The front of a lock cylinder is a plain casting that the user would otherwise see and the rain would reach. Design the piece that covers it; it must stay on for good and not turn.

Datum is the centre of the casting's front.
- The head is 32.4 mm in diameter and 3.0 deep, with its front edge rounded to 0.3. Its rear edge has four bevels, 90 degrees apart, the first 45 degrees from straight up, each cutting in 0.6 at the back and running out 1.3 further forward.
- The key plug's round face, 13.8 mm across, is centred 6.3 below the datum and stands 0.5 in front of it. The plug turns, and the key's shoulder must stop on it, not on your piece.
- All this sits in a 34 mm round pocket, whose floor is 0.3 behind the head.

There is no working load beyond knocks from keys. Quantity: 200,000 a year.

The cover has 0.5 mm in front of the head and 0.8 mm round it, so it is a shallow cup of 0.5 mm stainless 304 sheet. It is drawn, restruck, pierced, polished and nickel-flashed. Stainless stands the rain and the scratches that keys leave.

At 33.4 mm outside, the cup fits the head and keeps 0.3 mm from the pocket all round. Its front comes level with the plug, so the key's shoulder still reaches the plug's face. The front edge has a radius of only 0.8 mm, which is why the cup is restruck after drawing.

The plug's hole is 14.4 mm, 0.3 mm clear all round, with its edge rounded to 0.35 mm where keys and fingers touch it.

The rim is 3.5 mm deep and ends level with the back of the head. It is crimped onto the four bevels, which stop the cap from pulling off and from turning.

The part in CadQuery (millimetres):

```python
"""Face cap.

The origin is in the middle of the cap's front, 0.5 in front of the brief's datum; y points up and z out of the lock.
"""

import cadquery as cq

DROP = 6.3  # the plug lies this far below the middle
TRIM_T = 0.5
CAP_D = 33.4
CAP_EDGE = 0.8
CAP_HOLE = 14.4
CAP_HOLE_EDGE = 0.35
HEAD_H = 3.5
CRIMP = 0.6


def cylinder_head(inset, bevelled=True):
    """The cap's outside, or the head in it. The cap's rim is crimped onto four bevels at the rear"""
    r = CAP_D / 2 - inset
    head = (
        cq.Workplane("XY", origin=(0, 0, -HEAD_H))
        .circle(r)
        .extrude(HEAD_H - inset)
        .faces(">Z")
        .edges()
        .fillet(CAP_EDGE - inset)
    )
    if bevelled:
        bevels = (
            cq.Workplane("XY", origin=(0, 0, -HEAD_H))
            .rect(2 * (r - CRIMP), 2 * (r - CRIMP))
            .extrude(HEAD_H, taper=-25)
            .rotate((0, 0, 0), (0, 0, 1), 45)
        )
        head = head.intersect(bevels)
    return head


crimped = True

hole = cq.Workplane("XY").center(0, -DROP).circle(CAP_HOLE / 2).extrude(-HEAD_H)

cap = (
    cylinder_head(0, crimped)
    .cut(cylinder_head(TRIM_T, crimped))
    .cut(hole)
    .faces(">Z")
    .edges(cq.selectors.RadiusNthSelector(0))
    .fillet(CAP_HOLE_EDGE)
)

result = cap
```
